At the foot of a glider's fin, a bellcrank turns the elevator rod's push upward. Design the fitting that carries it at the end of the boom tube; 60 a year.

Datum: x left from the centre, y aft from the wing, z up from the belly. The tube ends at y = 739, axis z = 56.5, 14 outside, 12.8 bore. The shell round it is 1.2 thick, and this fitting passes the fin's loads from shell to tube. The crank's 2.97 mm pin lies along x at y = 774, z = 71, in a bush 6 long, centred. There the fin's inside is 5.2 from the centre. A left-hand hatch carries the pin's other end; its 2.2 mm screws enter at x = 5, at (759, 78) and (780, 83). Two 2 mm rods leave the tube at x = 4, z = 57.2 and x = -4, z = 56; the second swings 1.3 inward. The fin post stands at y = 799 to 803, and is located from here. Stall loads: 32 N along the rod, 28 N up.

One part has to place tube, crank, hatch and fin post from each other, so I make it in one piece. Printing in PA12 powder allows the mix of plug, wall and bosses without tooling.

- A 12.7 mm spigot goes 8 mm into the tube. A 5.5 mm slot across it lets both rods through.
- A 5 mm bulkhead fills the shell's section and passes the fin's loads to the tube. Its rod slots are 3 mm high, and the rudder's is longer for its swing.
- A cheek on the right holds the pin, 0.15 mm clear of the bush. The fin leaves it only about 1.9 mm of thickness. Rod and link together load the pin with √(32² + 28²) = 43 N. Even if this side takes half of that, 3 x 1.9 mm sees about 3.8 MPa, which nylon carries. But the hatch's share comes back through the bosses, and the rod pulls at x = 4, 8 mm to one side of the cheek: 32 x 8 = 256 N mm. Standing free, 0.5 mm off the fin's wall, the cheek would be too weak for that: 25 high, 1.8 thick on average and 29 long to the pin, with E = 1,700 MPa, it would bend sideways by 256 x 29² / (2 x 1,700 x 12.2) = 5 mm. So it reaches to 0.2 mm from the fin's right wall, and is bonded to it with thickened epoxy when the shell is closed, both faces roughened. Cheek, epoxy and wall then bend as one plate 3.6 thick, by 256 x 29² / (2 x 1,700 x 97) = 0.7 mm even if nothing else held the wall. At stall that lets the rod give 2 x 0.7 / 29 x 8 = 0.4 mm. The rudder rod's way out parts the wall from the shell below, but the fin above and its post behind do hold it, so it is less.
- Two 5.4 mm bosses reach across from the cheek to x = 5 for the hatch screws.
- A thin strut runs back, and its 3 mm tenon sets the fin post.

The pin's hole is printed slightly small and drilled to size.

The model, in CadQuery:

```python
"""Crank bracket."""

import math
import cadquery as cq

POD = [  # y, belly, top, half width, fullness of the upper half (2 is an ellipse)
    (-264, 17, 63, 21, 2.7), (-200, 7, 72, 25.5, 2.6), (-150, 2, 79, 28, 2.4), (-90, 0, 85, 29.5, 2.2), (-25, 0, 87.5, 29.5, 2),
    (25, 0, 87, 29, 2), (100, 2, 85, 28.5, 2.6), (160, 10, 81, 25.5, 2.7), (210, 22, 70.5, 20.5, 2.7), (260, 30, 69.5, 17, 2.6),
    (380, 34.5, 69, 13.5, 2.5), (540, 40.5, 69, 10.5, 2.5), (660, 45, 69, 9, 2.5), (811, 48, 68, 8.5, 2.5),
]
BELLY_FULLNESS = 2.7
STERN_Y = 803
SHELL_WALL = 1.2
RELIEF = 0.4  # room for the glue's fillet between a former's shoulders
DRAFT = 2
FIN_FOOT, FIN_HEAD = (58, 645, 7), (278, 749, 6.5)  # z, leading edge, half thickness
FIN_POST_HALF = 5.5
HATCH_SCREWS, HATCH_BOSS_X = [(759, 78), (780, 83)], (5, 8.6)  # y, z; x of the inner and outer faces of the hatch's own bosses, which meet this part's at the inner one
PLY = 3
TAB_PLAY = 0.1
TRAY_Z = 41
BOOM_Y, BOOM_D, BOOM_WALL, BOOM_Z = (189, 739), (20, 14), 0.6, 56.5
POST_T = 4
BLOCK_GLUE = 0.19  # thickened epoxy
TAPPING_PILOT = 1.7
TAPPING_BOSS = 5.4
ARM_Z = 12
ARM_T = 2
TAIL_ARM = 11
TAIL_SERVO_X, TAIL_SERVO_Y = 15, 124.5
ROD_D = 2
DRILL_STOCK = 0.03  # a pin's hole is printed so much smaller, and cleared with a drill
BALL_H = 3
CRANK_Y = 774
CRANK_Z = 71
CRANK_DOWN = 14
PIVOT_HOLE = 3.05
CRANK_BUSH = (6, 3.02, 6)
CRANK_FLOAT = 0.15
BRACKET_Y, BRACKET_Z, BULKHEAD_T, BRACKET_SPIGOT = (745, 783), (62, 87), 5, (8, 5.5)  # the cheek; the spigot's length and slot
STRUT_Z, STRUT_W, STRUT_TENON = (50, 52.6), 5, 3  # from the bracket to the fin post
ROD_X, ROD_Z = TAIL_SERVO_X - TAIL_ARM, TRAY_Z + PLY + ARM_Z
FRONT_BALL, REAR_BALL = cq.Vector(ROD_X, TAIL_SERVO_Y, ROD_Z + ARM_T / 2 + BALL_H), cq.Vector(ROD_X, CRANK_Y, CRANK_Z - CRANK_DOWN)


def tan(degrees):
    return math.tan(math.radians(degrees))


def pod_row(y):
    """Belly, top, half width and fullness at y, on curves through POD that never overshoot."""
    k = min(max(sum(row[0] <= y for row in POD) - 1, 0), len(POD) - 2)
    step = POD[k + 1][0] - POD[k][0]
    t, row = (y - POD[k][0]) / step, []
    for column in (1, 2, 3, 4):
        rates = [(b[column] - a[column]) / (b[0] - a[0]) for a, b in zip(POD, POD[1:])]
        slopes = [rates[0], *(2 * p * q / (p + q) if p * q > 0 else 0 for p, q in zip(rates, rates[1:])), rates[-1]]
        row.append((1 + 2 * t) * (1 - t) ** 2 * POD[k][column] + t * (1 - t) ** 2 * step * slopes[k]
                   + t * t * (3 - 2 * t) * POD[k + 1][column] + t * t * (t - 1) * step * slopes[k + 1])
    return row


def pod_point(y, angle, inset=0):
    """(x, z) on the pod's section, at an angle from the top toward +X. The halves lean in from the seam by their draft."""
    belly, top, half, fullness = pod_row(y)
    across, up = math.sin(math.radians(angle)), math.cos(math.radians(angle))
    power = 2 / (fullness if up > 0 else BELLY_FULLNESS)
    x = (half - inset) * math.copysign(abs(across) ** power, across)
    high = (top - belly) / 2 - inset - abs(x) * tan(DRAFT)
    return x, (top + belly) / 2 + high * math.copysign(abs(up) ** power, up)


def pod_points(y, inset, start, end, count, relief=0):
    """Points at even steps along the section, from one angle to another. relief: further in at the top, the sides and the belly."""
    fine = [pod_point(y, angle, inset + relief * math.cos(math.radians(2 * angle)) ** 4) for angle in [start + (end - start) * k / 600 for k in range(601)]]
    run = [0]
    for a, b in zip(fine, fine[1:]):
        run.append(run[-1] + math.dist(a, b))
    points = [fine[0]]
    for k in range(1, count):
        s = run[-1] * k / count
        i = sum(r <= s for r in run) - 1
        share = (s - run[i]) / (run[i + 1] - run[i])
        points.append(tuple(a + (b - a) * share for a, b in zip(fine[i], fine[i + 1])))
    return points + [fine[-1]]


def former(y, section_y, inset, thickness, relief=RELIEF):
    """A former from y aft, with the pod's outline at section_y. It bears on the shell at four shoulders."""
    points = pod_points(section_y, inset, 0, 180, 24, relief)[::-1]
    return cq.Workplane("XZ", origin=(0, y, 0)).spline(points).mirrorY().extrude(-thickness)


def fin(inset=0):
    """The left half of the fin."""
    wires = []
    for z, nose, thick in (FIN_FOOT, FIN_HEAD):
        nose, rear = nose + 0.4 * inset, POD[-1][0] - 2
        chord = rear - nose
        flank = [(-0.5, nose), (0.85 * thick, nose + 0.02 * chord), (1.2 * thick, nose + 0.3 * chord), (1.05 * thick, nose + 0.6 * chord), (FIN_POST_HALF, rear)]
        outline = cq.Workplane("XY", origin=(-inset, 0, z)).bezier(flank).lineTo(-0.5, rear).close()
        wires.append(outline.val())
    return cq.Workplane(obj=cq.Solid.makeLoft(wires, True))


def between(x=(-2000, 2000), y=(-2000, 2000), z=(-2000, 2000)):
    """A block between the given limits."""
    (x0, x1), (y0, y1), (z0, z1) = sorted(x), sorted(y), sorted(z)
    return cq.Workplane("XY", origin=(x0, y0, z0)).box(x1 - x0, y1 - y0, z1 - z0, centered=False)


def rod_slots(y):
    share = (y - TAIL_SERVO_Y) / (CRANK_Y - TAIL_SERVO_Y)
    rudder_drift, elevator_drift = -2.4 * (1 - share) + 1.5 * share, 0.9 * (1 - share)  # sideways, at full travel
    elevator_z = FRONT_BALL.z + (REAR_BALL.z - FRONT_BALL.z) * share
    slots = cq.Workplane("XZ", origin=(0, y, 0))
    for x, z, drift in ((-ROD_X, ROD_Z, rudder_drift), (ROD_X, elevator_z + 0.3 * share, elevator_drift)):
        slots = slots.moveTo(x + drift / 2, z).slot2D(ROD_D + 1.2 + abs(drift), ROD_D + 1)
    return slots


(front, rear), (low, high), end = BRACKET_Y, BRACKET_Z, BOOM_Y[1]
cheek = -CRANK_BUSH[2] / 2 - CRANK_FLOAT

bracket = (
    cq.Workplane("YZ")
    .polyline([(end, low), (rear, low), (rear, high), (front + 10, high), (end, high - 10)])
    .close()
    .moveTo(front + 9, low + 7.5)
    .circle(4.5)
    .extrude(FIN_FOOT[2], both=True)
)
half = fin(SHELL_WALL + BLOCK_GLUE)  # the cheek is bonded to the fin's right wall, which keeps it from bending
bracket = bracket.intersect(half.union(half.mirror("YZ")))
bracket = bracket.cut(between((cheek, 20), (front, STERN_Y)))

hatch_face = cq.Workplane("YZ", origin=(HATCH_BOSS_X[0], 0, 0)).pushPoints(HATCH_SCREWS)
bosses = hatch_face.circle(TAPPING_BOSS / 2).extrude(cheek - HATCH_BOSS_X[0])
pilots = (
    cq.Workplane("YZ", origin=(HATCH_BOSS_X[0], 0, 0))
    .pushPoints(HATCH_SCREWS)
    .circle(TAPPING_PILOT / 2)
    .extrude(-7)
)
pivot = cq.Workplane("YZ").moveTo(CRANK_Y, CRANK_Z).circle((PIVOT_HOLE - DRILL_STOCK) / 2).extrude(20, both=True)
bracket = bracket.union(bosses).cut(pilots).cut(pivot)

bulkhead = former(end, end + BULKHEAD_T, SHELL_WALL + BLOCK_GLUE, BULKHEAD_T)  # the bulkhead takes the fin's loads from the shell
boom_end = cq.Workplane("XZ", origin=(0, end, BOOM_Z)).circle(BOOM_D[1] / 2).extrude(-BULKHEAD_T)
spigot = (
    cq.Workplane("XZ", origin=(0, end, BOOM_Z))
    .circle(BOOM_D[1] / 2 - BOOM_WALL - TAB_PLAY / 2)
    .extrude(BRACKET_SPIGOT[0])
    .faces("<Y")
    .edges()
    .chamfer(0.5)
)
spigot_slot = cq.Workplane("XZ", origin=(0, end, BOOM_Z)).rect(BOOM_D[1], BRACKET_SPIGOT[1]).extrude(BRACKET_SPIGOT[0])
bracket = bracket.union(bulkhead).union(boom_end).union(spigot.cut(spigot_slot))
bracket = bracket.cut(rod_slots(end).extrude(-BULKHEAD_T))

bracket = bracket.union(between((-STRUT_W / 2, STRUT_W / 2), (end, STERN_Y - POST_T), STRUT_Z))
bracket = bracket.union(between((-STRUT_TENON / 2, STRUT_TENON / 2), (STERN_Y - POST_T, STERN_Y), STRUT_Z))

result = bracket
```
